This plate is the floor of a four-rotor cargo aircraft, and spreads 24 W from its electronics. The datum is the point where the arms' axes cross, y forward. Along each 45° diagonal, M3 screws pass at 54, 67, 111 and (76, ±8.6) mm, and M2.5 at (70.5, ±10.2) and (111, ±10.2). M3 posts stand at (±22, 101.5), (±15, ±58.5), (±22, −124) and (±11, −144.5), side webs on M2.5 at (±50, ±33.3), heat sinks on M3 at (±22.5, ±22), and the boards and a video transmitter on 30.5 mm M3 squares at y 0 and −88. Camera cheeks 2.5 thick enter at x ±13.4, y 78–87 and 94–103.

The load, 118 N at worst, hangs from the side webs on 16 mm straps, which rise outside x ±47 at y ±20.8 and draw it up against 24 × 10 pads at (±26, ±49.5). Each arm lifts up to 48 N, 375 mm out. We need 400 a year.

Everything meets this part on its two faces or passes through it, so it can be a flat blank. I take 7075 sheet, 1.5 mm thick, drilled and routed: it is strong, and it conducts the heat. With one arm at full thrust and the load held fast I estimate 150 MPa, against a yield of 500. That is about what the sheet endures, so it needs a test.

Four lobes follow the diagonals out to 118.5 mm. They are 26 mm wide, which leaves 1.45 mm of metal outside the M2.5 holes at ±10.2. The waist is notched to x = ±45 over 60 mm of length, so the straps pass about 1 mm clear of its corners.

A 22 mm hole lets air reach the boards. Together with the windows in floor and lobes it takes out about 16 g, and the pads still lie on whole metal. The plate is anodised.

The part in CadQuery (millimetres):

```python
"""Bottom plate."""

import math
import cadquery as cq

SIDES = (-1, 1)
ARMS = {"front left": 135, "front right": 45, "rear right": -45, "rear left": -135}
PLATE_T = 1.5
M2_5_CLEAR = 2.7
M3_CLEAR = 3.2
WAIST_Y = 73
LOBE_END = 118.5
LOWER_LOBE_HALF = 13  # room for the clamps' pinch screws
LOBE_STEP, LOBE_ROOT_HALF = 87, 16
NOSE_HALF, NOSE_END = 30, 108
NOSE_NOTCH_Y = 99.5
TAIL_EDGE = [(29, -WAIST_Y), (26.5, -128), (18.5, -153)]
WAIST_NOTCH = (45, 30)  # x and half length; in the bottom plate, for the payload straps
AIR_HOLE_D = 22  # under the boards
FLOOR_WINDOWS = [(0, 39, 25, 26), (0, -39, 25, 26), (0, -88, 24, 28)]  # x, y, width, length: before and behind the air hole, and under the transmitter
FLOOR_SLOTS = [(22.5, 85, 7, 22), (30, 62.5, 19, 9), (30, -62.5, 19, 9)]  # the same, on each side
LOBE_WINDOW_AT, LOBE_WINDOW = 93, (19, 8)  # in the bottom plate
CORNER_R = 1.2
STANDOFF_ROWS = [(22, 101.5), (15, 58.5), (15, -58.5), (22, -124), (11, -144.5)]
STANDOFFS = [(side * x, y) for x, y in STANDOFF_ROWS for side in SIDES]
WEB_X = 50
WEB_FOOT_Y = 33.3
INNER_AT = 67
OUTER_AT = 111
CLAMP_SCREWS = [(54, 0), (76, -8.6), (76, 8.6)]
PINCH_AT = 70.5
PINCH_Y = 10.2
CHEEK_X, CHEEK_SPAN, CHEEK_T = 13.4, (75, 103), 2.5
CHEEK_TABS = [(78, 87), (94, 103)]
TAB_PLAY = 0.2
STACK_PITCH = 30.5
SINK_X = 22.5
SINK_SCREW_Y = 22
VTX_Y = -88


def turned(x, y, degrees):
    a = math.radians(degrees)
    return x * math.cos(a) - y * math.sin(a), x * math.sin(a) + y * math.cos(a)


def on_arms(points):
    return [turned(u, v, angle) for angle in ARMS.values() for u, v in points]


def square(pitch, y=0):
    return [(a * pitch / 2, y + b * pitch / 2) for a in SIDES for b in SIDES]


def both_sides(half):
    """A closed outline from its right half."""
    return half + [(-p[0], *p[1:]) for p in reversed(half)]


def rounded_outline(corners):
    """A closed wire through corners (x, y, radius)."""
    arcs = []
    for before, (x, y, radius), after in zip(corners[-1:] + corners, corners, corners[1:] + corners[:1]):
        corner = cq.Vector(x, y)
        back, ahead = ((cq.Vector(*p[:2]) - corner).normalized() for p in (before, after))
        half = back.getAngle(ahead) / 2
        leg, inset = radius / math.tan(half), radius / math.sin(half) - radius
        arcs.append((corner + back * leg, corner + (back + ahead).normalized() * inset, corner + ahead * leg))
    start, middle, end = arcs[0]
    outline = cq.Workplane("XY").moveTo(start.x, start.y).threePointArc(middle, end)
    for start, middle, end in arcs[1:]:
        outline = outline.lineTo(start.x, start.y).threePointArc(middle, end)
    return outline.close()


INNER_SCREWS, OUTER_SCREWS, PIN_SCREWS = on_arms(CLAMP_SCREWS), on_arms([(OUTER_AT, 0)]), on_arms([(INNER_AT, 0)])
PLATE_SCREWS = INNER_SCREWS + OUTER_SCREWS + STANDOFFS
PINCH_SCREWS = on_arms([(u, side * PINCH_Y) for u in (PINCH_AT, OUTER_AT) for side in SIDES])
SINK_SCREWS = [(a * SINK_X, b * SINK_SCREW_Y) for a in SIDES for b in SIDES]
WEB_FOOT_SCREWS = [(a * WEB_X, b * WEB_FOOT_Y) for a in SIDES for b in SIDES]


def plate_outline(lobe_half):
    """Nose, four lobes, waist and tail. The waist is notched for the payload straps."""
    def lobe(side):
        notch_x, notch_y = WAIST_NOTCH
        waist = [(notch_y + LOBE_ROOT_HALF * math.sqrt(2), notch_y, 2), (notch_x, notch_y, 3)]
        points = [(WAIST_Y * math.sqrt(2) - lobe_half, lobe_half, 2), (LOBE_END, lobe_half, 1), (LOBE_END, -lobe_half, 1), (LOBE_STEP + 2, -lobe_half, CORNER_R),
                  (LOBE_STEP - 1, -LOBE_ROOT_HALF, 1)]
        return [(x, side * y, r) for x, y, r in [(*turned(u, v, 45), r) for u, v, r in points] + waist][::side]

    slot_in, slot_out = CHEEK_X - (CHEEK_T + TAB_PLAY) / 2, CHEEK_X + (CHEEK_T + TAB_PLAY) / 2
    slot_end = CHEEK_TABS[1][0] - CHEEK_T / 2
    nose = [(slot_in, NOSE_NOTCH_Y, 1), (slot_in, slot_end, CORNER_R), (slot_out, slot_end, CORNER_R), (slot_out, CHEEK_SPAN[1], 1), (slot_out + 2, NOSE_END, 1),
            (NOSE_HALF - 4, NOSE_END, 2), (NOSE_HALF, NOSE_END - 4, 2), (NOSE_HALF, WAIST_Y, 2)]
    tail = [(*TAIL_EDGE[0], 4), (*TAIL_EDGE[1], 10), (*TAIL_EDGE[2], 1)]
    return rounded_outline(both_sides(nose + lobe(1) + lobe(-1) + tail))


def cheek_slots():
    start, end = CHEEK_TABS[0]
    width = CHEEK_T + TAB_PLAY
    return (
        cq.Workplane("XY")
        .pushPoints([(side * CHEEK_X, (start + end) / 2) for side in SIDES])
        .slot2D(end - start - 0.4 + width, width, 90)
        .extrude(PLATE_T)
    )


# the outline, the cheeks' closed slots and the windows, then the screw holes; the plate also spreads the electronics' heat
plate = (
    plate_outline(LOWER_LOBE_HALF)
    .extrude(PLATE_T)
    .cut(cheek_slots())
    .faces(">Z").workplane(origin=(0, 0, 0))
    .hole(AIR_HOLE_D)
)
for x, y, width, length in FLOOR_WINDOWS + [(side * x, *rest) for x, *rest in FLOOR_SLOTS for side in SIDES]:
    window = cq.Workplane("XY").center(x, y).rect(width, length).extrude(PLATE_T).edges("|Z").fillet(3)
    plate = plate.cut(window)
lobe_windows = cq.Workplane("XY").polarArray(LOBE_WINDOW_AT, 45, 360, len(ARMS)).slot2D(*LOBE_WINDOW).extrude(PLATE_T)
plate = (
    plate.cut(lobe_windows)
    .pushPoints(PLATE_SCREWS + PIN_SCREWS + SINK_SCREWS + square(STACK_PITCH) + square(STACK_PITCH, VTX_Y))
    .hole(M3_CLEAR)
    .pushPoints(PINCH_SCREWS + WEB_FOOT_SCREWS)
    .hole(M2_5_CLEAR)
)

result = plate
```
